This bracket closes the rear of a servo motor's frame and carries the floating rear bearing and the holding brake. Millimetres; z runs rearward from the frame's face, y up, x right seen from behind, angles from x.
- Frame: sealed spigot 86 × 3.5.
- Bearing 6202 (35 × 11) at z 15 to 26, free to slide at −15 °C, not to creep; 1.7 wave washer behind it. About 100 N radial.
- Winding end, live: bore 46, outside 79, back to z 15.4; only its three lead stubs, at 106° to 118°, reach z 19.
- Rear face at z 32. Brake: 76 diameter, three M4 on a 65.6 circle from 20°, up to 12 N m. Brake housing: bore 86 × 4.7, sealed.
- Four M4 ties pass through on a 94 circle from 30°. 3 mm dowels at 240° on a 95 circle, both faces.
- Connector box: foot 55 × 32 at y 49.8, centred x −15, z 16; M3 at x ±24, z −9.5 and +11 from there. Gasket 42.5 wide, 1 thick, squeezed to 0.8, with a locating tab 5.6 wide on each side, 54 across both. Four leads pass.
- M4 earth screw inside.
- IP67; 8,000 a year.

Sealed seats on both ends and a bearing between them call for one stiff piece. I die cast it in A380 and turn it from both sides.

The bearing hub, 41 across, reaches forward to z 14 inside the winding's 46 bore, 2.5 clear of it. That leaves a 4.3 floor behind the washer to carry the brake, and five ribs tie hub, floor and wall together.

The bearing seat is bored to 35.02. At −15 °C aluminium shrinks 35 × 11e-6 × 35 = 0.013 more than the steel ring, so 0.007 of play remains. A groove in the seat takes an O-ring that stops creep.

At the rear, one raised ring does two jobs: its outside is the housing's 86 spigot with an O-ring groove, its bore the brake's 76 seat.

A slide cores the 21 × 20 window for the leads. The pad above has a channel 43 wide and 0.8 deep, so the box clamps on solid ledges and the gasket's squeeze is fixed. Pockets in the rear corners keep the walls even.

The model, in CadQuery:

```python
"""Rear bracket. The solid's z = 0 is its face on the frame; stations count from the motor's mounting face, 165 further forward."""

import math
import cadquery as cq

REAR_Z = 165
BRAKE_Z = 197
STOCK = 0.6  # machining stock on die castings
LEAD = 0.5  # lead-in chamfer on bores, spigots and shaft steps
SLIP = 0.04  # comes off a spigot
PITCH = {2.5: 0.45, 3: 0.5, 4: 0.7}
DRILL_POINT = 140
FLANGE = 90
RIB = 2.5
TIE_CIRCLE = 95
REAR_TIE_CIRCLE = 94
REAR_TIE = 120
REAR_DOWEL = 240
DOWEL_SEAT, DOWEL_PLAY, DOWEL_HOLE = 2.98, 3.1, 5
FRAME_SPIGOT = (86, 3.5, 1)  # diameter, length, O-ring cord
REAR_L = BRAKE_Z - REAR_Z
HOUSING_DRAFT = 0.7
HOUSING_CORNER = 19  # the side of each cut corner
CORNER_POCKET = 15
ROOM_D = 85.4  # at the mouth
ROOM_DRAFT = 1.3
TIE_CORE = 4.3  # the cored hole at its narrowest
REAR_SPIGOT = (86, 4.5, 1.5)
REAR_HUB_D, REAR_HOLE_D = 41, 22
LEAD_WINDOW = (-9, 181, 21, 20)  # x, station, width, length
EARTH_AT = (3, 27, 191)
BOX_X = -15
BOX_Z = 181
BOX_PAD = 49.8  # above the axis
BOX_FOOT = (55, REAR_L, 4)
BOX_SCREWS = [(side * 24, back) for side in (-1, 1) for back in (-9.5, 11)]
BOX_THREAD = 5.5
GASKET_GAP = 0.8
GASKET_CHANNEL = 43  # the box is screwed down on the ledges either side of it
GASKET_TAB = 6  # a notch in each ledge locates the gasket by its tab
REAR_BEARING = (15, 35, 11, 21.4)  # 6202
REAR_BEARING_Z = 180
REAR_BEARING_PLAY = 0.02  # its outer ring still slides at -15 C
CREEP_GROOVE = (37.6, 2.1)  # diameter and width, for the O-ring that keeps that ring from turning in its seat
WAVE = (34.6, 29, 0.4, 1.7)  # outside, bore, sheet, working height; 3.8 free, 60 N
BRAKE_D = 76
BRAKE_CIRCLE = 65.6
BRAKE_TURN = -10


def polar(radius, angle):
    return radius * math.cos(math.radians(angle)), radius * math.sin(math.radians(angle))


def circle_of(diameter, count, first):
    return [polar(diameter / 2, first + 360 * k / count) for k in range(count)]


def lean(depth, draft):
    return depth * math.tan(math.radians(draft))


def outline(*corners):
    """A sketch through corners (a, b)."""
    return cq.Sketch().polygon([*corners, corners[0]])


def level(z):
    return cq.Workplane("XY", origin=(0, 0, z))


def turned(*corners):
    """Half a section through the axis, in (radius, z), turned about it."""
    return cq.Workplane("XZ").polyline(corners).close().revolve(360, (0, 0, 0), (0, 1, 0))


def ring(bore, outside, low, high):
    return turned((bore / 2, low), (outside / 2, low), (outside / 2, high), (bore / 2, high))


def drilled(diameter, depth):
    """What a drill takes out, from z = 0 down."""
    return turned((0, 0), (diameter / 2, 0), (diameter / 2, -depth), (0, -depth - lean(diameter / 2, 90 - DRILL_POINT / 2)))


def tapped(size, depth):
    """A blind thread, with two pitches of core hole under it."""
    core, bottom = (size - PITCH[size]) / 2, depth + 2 * PITCH[size]
    return turned(
        (0, 0), (size / 2, 0), (size / 2, -depth), (core, -depth),
        (core, -bottom), (0, -bottom - lean(core, 90 - DRILL_POINT / 2)))


def rib(root, *crest):
    """A cast rib along x that stands on z = root; crest: (radius, z)."""
    sections = []
    for radius, top in crest:
        half = RIB / 2 - lean(abs(top - root), 2)
        corners = [(-RIB / 2, root), (RIB / 2, root), (half, top), (-half, top)]
        sections.append(cq.Wire.makePolygon([cq.Vector(radius, y, z) for y, z in corners], close=True))
    return cq.Workplane(obj=cq.Solid.makeLoft(sections, True))


REAR_TIES = circle_of(REAR_TIE_CIRCLE, 4, REAR_TIE)


def octagon(flats):
    half, land = flats / 2, flats / 2 - HOUSING_CORNER
    corners = [(half, -land), (half, land), (land, half), (-land, half), (-half, land), (-half, -land), (-land, -half), (land, -half)]
    return outline(*corners).vertices().fillet(2)


def corner_pocket(z):
    """Four of them keep the walls even in the corners of the octagon."""
    pocket = cq.Sketch().rect(4.4, 15).vertices().fillet(2)
    return level(z).placeSketch(pocket).extrude(-CORNER_POCKET, taper=1.5).translate((46.5, 0, 0))


def recess(spigot, face, way):
    """The turned seat for a spigot, from its mouth in; way is the sign of z into the piece."""
    radius, depth = spigot[0] / 2, spigot[1] + 0.2
    return [(radius + LEAD, face), (radius, face + way * LEAD), (radius, face + way * depth)]


def spigot_contour(spigot, face, way):
    """A turned spigot, from its tip to its shoulder; way is the sign of z out of the piece."""
    radius, tip = (spigot[0] - SLIP) / 2, face + way * spigot[1]
    return [(radius - LEAD, tip), (radius, tip - way * LEAD), (radius, face)]


def o_ring_groove(spigot, face, way):
    """Root diameter, low and high z of the groove in a spigot: the cord is squeezed by a fifth."""
    diameter, length, cord = spigot
    middle = face + way * length / 2
    return diameter - 1.6 * cord, middle - 0.7 * cord, middle + 0.7 * cord


def pad_plane(x, height, z):
    """The face of a connector pad on top of a housing."""
    return cq.Plane(origin=(x, height, z), xDir=(-1, 0, 0), normal=(0, 1, 0))


REAR_FLOOR = REAR_BEARING_Z + REAR_BEARING[2] + WAVE[3] - REAR_Z
REAR_HUB = REAR_BEARING_Z - 1 - REAR_Z
REAR_SEAT = REAR_BEARING[1] + REAR_BEARING_PLAY
REAR_BORE_CONTOUR = [(REAR_SEAT / 2 + LEAD, REAR_HUB), (REAR_SEAT / 2, REAR_HUB + LEAD), (REAR_SEAT / 2, REAR_FLOOR), (REAR_HOLE_D / 2 - 0.5, REAR_FLOOR)]
CREEP_Z = REAR_BEARING_Z + REAR_BEARING[2] / 2
CREEP_EDGES = [CREEP_Z - REAR_Z + side * CREEP_GROOVE[1] / 2 for side in (-1, 1)]
BRAKE_SEAT_CONTOUR = [(BRAKE_D / 2 + LEAD, REAR_L + REAR_SPIGOT[1]), (BRAKE_D / 2, REAR_L + REAR_SPIGOT[1] - LEAD), (BRAKE_D / 2, REAR_L), (REAR_HOLE_D / 2 - 0.5, REAR_L)]
BRAKE_MOUNTS = circle_of(BRAKE_CIRCLE, 3, BRAKE_TURN + 30)
BOX_PAD_PLANE = pad_plane(BOX_X, BOX_PAD, BOX_Z - REAR_Z)


def lead_pin():
    """The slide that cores the way for the power leads."""
    window = cq.Sketch().rect(*LEAD_WINDOW[2:]).vertices().fillet(3)
    return cq.Workplane(pad_plane(LEAD_WINDOW[0], BOX_PAD + 1, LEAD_WINDOW[1] - REAR_Z)).placeSketch(window).extrude(-15, taper=2.5)


def tie_core(low, high):
    """The hole for a tie screw, cored from both sides."""
    middle, wide = (low + high) / 2, TIE_CORE / 2 + lean((high - low) / 2, 1.5)
    return turned((0, low), (wide, low), (TIE_CORE / 2, middle), (wide, high), (0, high))


def coil_room(back):
    """Room for the coil ends, round the bearing hub."""

    def rims(z):
        return lambda edge: edge.geomType() == "CIRCLE" and abs(edge.Center().z - z) < 0.01 and edge.radius() > REAR_BEARING[1] / 2

    return (
        turned(
            (0, -STOCK), (ROOM_D / 2, -STOCK), (ROOM_D / 2 - lean(REAR_FLOOR, ROOM_DRAFT), REAR_FLOOR),
            (REAR_HUB_D / 2 + 0.6, REAR_FLOOR), (REAR_HUB_D / 2, REAR_HUB), (REAR_BEARING[1] / 2 - 0.3, REAR_HUB), (REAR_BEARING[1] / 2 - 0.9, REAR_FLOOR - STOCK),
            (REAR_HOLE_D / 2 + 0.4, REAR_FLOOR - STOCK), (REAR_HOLE_D / 2, back), (0, back))
        .edges().filter(rims(REAR_HUB)).fillet(1)
        .edges().filter(rims(REAR_FLOOR)).fillet(1.5)
    )


def rear_bracket_casting():
    back = REAR_L + STOCK
    casting = level(-STOCK).placeSketch(octagon(FLANGE)).extrude(back + STOCK, taper=HOUSING_DRAFT)
    left, right, top = BOX_X - BOX_FOOT[0] / 2, BOX_X + BOX_FOOT[0] / 2, BOX_PAD + STOCK + 0.2
    foot = outline((left, 20), (right, 20), (right, top), (left, top)).vertices(">Y").fillet(1.2)
    casting = casting.union(level(-STOCK).placeSketch(foot).extrude(back + STOCK, taper=HOUSING_DRAFT))
    for k in range(4):
        casting = casting.cut(corner_pocket(back).rotate((0, 0, 0), (0, 0, 1), 45 + 90 * k))
    side_pocket = outline((-40, 42.1), (-28.5, 42.1), (-28.5, 34.5), (-40, 21.5)).vertices().fillet(1.5)
    casting = casting.cut(level(back).placeSketch(side_pocket).extrude(4 - back, taper=1.5))
    for x, y in REAR_TIES:
        casting = casting.cut(tie_core(-STOCK, back).translate((x, y, 0)))
    casting = casting.union(turned(
        (BRAKE_D / 2 - 0.7, back), (REAR_SPIGOT[0] / 2 + 0.6, back),
        (REAR_SPIGOT[0] / 2 + 0.3, REAR_L + REAR_SPIGOT[1] + 0.3), (BRAKE_D / 2 - 0.3, REAR_L + REAR_SPIGOT[1] + 0.3)))
    casting = casting.cut(coil_room(back))
    web = rib(REAR_FLOOR + 1, (REAR_HUB_D / 2 - 1, 18), (27, 23), (ROOM_D / 2, 23))
    for k in range(5):  # the earth lug's boss stands in place of a sixth rib
        casting = casting.union(web.rotate((0, 0, 0), (0, 0, 1), BRAKE_TURN + 150 + 60 * k))
    casting = casting.union(level(REAR_FLOOR + 1).pushPoints(BRAKE_MOUNTS).circle(4.5).extrude(-6.5, taper=3))
    casting = casting.union(level(REAR_FLOOR + 1).pushPoints([EARTH_AT[:2]]).circle(5.5).extrude(EARTH_AT[2] - REAR_Z - REAR_FLOOR - 1, taper=3))
    return casting.cut(lead_pin())


tip = REAR_L + REAR_SPIGOT[1]
seat = recess(FRAME_SPIGOT, 0, 1)
root, low, high = o_ring_groove(REAR_SPIGOT, REAR_L, 1)
dowel_x, dowel_y = polar(TIE_CIRCLE / 2, REAR_DOWEL)
thread = tapped(3, BOX_THREAD).val()

bracket = (
    rear_bracket_casting()
    .cut(turned((FLANGE, -1), (FLANGE, 0), *seat, (0, seat[-1][1]), (0, -1)))
    .cut(turned(*REAR_BORE_CONTOUR, (0, REAR_FLOOR), (0, REAR_HUB)))
    .cut(ring(REAR_HOLE_D, CREEP_GROOVE[0], *CREEP_EDGES))
    .cut(turned(*BRAKE_SEAT_CONTOUR[::-1], *spigot_contour(REAR_SPIGOT, REAR_L, 1), (FLANGE, REAR_L), (FLANGE, tip + 1), (0, tip + 1), (0, REAR_L)))
    .cut(ring(root, FLANGE, low, high))
    .cut(level(-1).pushPoints([*BRAKE_MOUNTS, EARTH_AT[:2]]).circle(4 / 2).extrude(tip + 2))
    .cut(drilled(DOWEL_PLAY, DOWEL_HOLE).rotate((0, 0, 0), (1, 0, 0), 180).translate((dowel_x, dowel_y, 0)))
    .cut(drilled(DOWEL_SEAT, DOWEL_HOLE).translate((dowel_x, dowel_y, REAR_L)))
    .cut(cq.Workplane(BOX_PAD_PLANE).rect(2 * FLANGE, 2 * FLANGE).extrude(10))
    .cut(cq.Workplane(BOX_PAD_PLANE).box(GASKET_CHANNEL, REAR_L + 2, 2 * GASKET_GAP))
    .cut(cq.Workplane(BOX_PAD_PLANE).box(BOX_FOOT[0] + 2, GASKET_TAB, 2 * GASKET_GAP))
    .cut(cq.Workplane(BOX_PAD_PLANE).pushPoints(BOX_SCREWS).eachpoint(lambda place: thread.moved(place), True))
)

result = bracket
```
